- Weather roof of an electronics bay, 590 long and 760 wide. It also carries the roof equipment.
- Datum: front edge (x) and middle line (y, right positive).
- Foam-topped ledges at both ends are flat to y ±326, then fall at 45°. They have M4 threads at x 14 and 576, y ±105 and ±315.
- The side panels' top edges lean in at 45° from y ±380, for about 28. Each has an M5 nut at x 386, 16 up the slope.
- Searchlight: four M3 on a 14 circle at (48, 181).
- Camera: M3 at (17, ±30). Horn: M6 at (168, −230), with a rib welded below. Antenna: 12 stud at (400, 0).
- Junction box below: M4 at (250, 40) and (250, 140).
- Leads in 15 mm grommets: (70, −30), (115, 262), (130, 238), (138, 210), (275, −195).
- Load: 200 N leaning. Rain.
- 30 yearly.

One sheet without a seam is the surest roof, so the lid is cut from 2 mm 5052-H32 and folded twice.

Each long side is bent down 45° into a flange about 69 mm wide. It laps over the side panel's leaning edge, so rain runs off outside the joint. The two flanges also stiffen the flat along its 590 mm length when someone leans on it.

The ends stay flat, because they rest on the foam. Eight 4.5 mm holes there draw the lid down evenly, and one 5.5 mm hole in each flange holds the sides.

All equipment holes are cut in the same laser pass, so lamp, camera, horn and antenna are placed without marking out. Leads pass through five 15 mm holes, the size the grommets need. The horn's rib is welded on before powder coating.

The model, in CadQuery:

```python
"""Lid."""

from math import cos, radians, sin, tan
import cadquery as cq

SIDES = (-1, 1)
SKIN, HALF_W = 2, 380
CHAMFER = 50
TAIL_X = 590
LID_SCREW = 16
LEDGE_SCREW_X = 14
LEDGE_SCREW_Y = (105, 315)
REAR_TOP = (386, 526)
HORN_AT = (168, -230)
CAMERA_X = 17
CAMERA_SCREWS = 60
ANTENNA_AT = (400, 0)
HORN_PCD = 14
PAN_AT = (48, 181)
LID_JUNCTION_AT = (250, 90)
LID_GROMMETS = [(70, -30), (115, 262), (130, 238), (138, 210), (275, -195)]


def ring(pcd, count, start=0):
    return [(pcd / 2 * cos(radians(start + 360 * k / count)), pcd / 2 * sin(radians(start + 360 * k / count))) for k in range(count)]


CLEAR = {3: 3.4, 4: 4.5, 5: 5.5, 6: 6.6, 8: 9, 10: 11}  # clearance holes
GROMMET_HOLE = 15


def setback(angle, t):
    """From a bend's outer corner to where its radius starts."""
    return 2 * t * tan(radians(abs(angle)) / 2)


PAN_SCREWS = [(PAN_AT[0] + x, PAN_AT[1] + y) for x, y in ring(HORN_PCD, 4)]
LID_JUNCTION_SCREWS = [(LID_JUNCTION_AT[0], LID_JUNCTION_AT[1] + side * 50) for side in SIDES]
ledge_screws = lambda x: [(x, side * y) for side in SIDES for y in LEDGE_SCREW_Y]
LEDGE_SCREWS = [*ledge_screws(LEDGE_SCREW_X), *ledge_screws(TAIL_X - LEDGE_SCREW_X)]

edge = HALF_W - CHAMFER - setback(45, SKIN)


def bend(r, angle):
    """A point of the section on the bend, at an angle from the top."""
    return (edge + r * sin(radians(angle)), r * cos(radians(angle)) - SKIN)


# Half of the folded section, mirrored to the other side
drop = SKIN * cos(radians(45))
lid = (
    cq.Workplane("YZ")
    .moveTo(0, 0)
    .lineTo(0, SKIN)
    .lineTo(edge, SKIN)
    .threePointArc(bend(2 * SKIN, 22.5), bend(2 * SKIN, 45))
    .lineTo(HALF_W, SKIN - CHAMFER)
    .lineTo(HALF_W - drop, SKIN - CHAMFER - drop)
    .lineTo(*bend(SKIN, 45))
    .threePointArc(bend(SKIN, 22.5), (edge, 0))
    .close()
    .extrude(TAIL_X)
    .mirror("XZ", union=True)
)

# Holes in the top
small = [*PAN_SCREWS, *((CAMERA_X, side * CAMERA_SCREWS / 2) for side in SIDES)]
for d, centres in [
    (CLEAR[3], small),
    (CLEAR[4], LID_JUNCTION_SCREWS + LEDGE_SCREWS),
    (CLEAR[6], [HORN_AT]),
    (GROMMET_HOLE, LID_GROMMETS),
    (12.5, [ANTENNA_AT]),
]:
    lid = lid.cut(cq.Workplane("XY").pushPoints(centres).circle(d / 2).extrude(2 * SKIN, both=True))

# A screw hole in each slope
inset = LID_SCREW * cos(radians(45))
for side in SIDES:
    slope = cq.Plane(
        origin=(REAR_TOP[0], side * (HALF_W - inset), SKIN - CHAMFER + inset),
        xDir=(1, 0, 0),
        normal=(0, side, 1),
    )
    lid = lid.cut(cq.Workplane(slope).circle(CLEAR[5] / 2).extrude(2 * SKIN, both=True))

result = lid
```
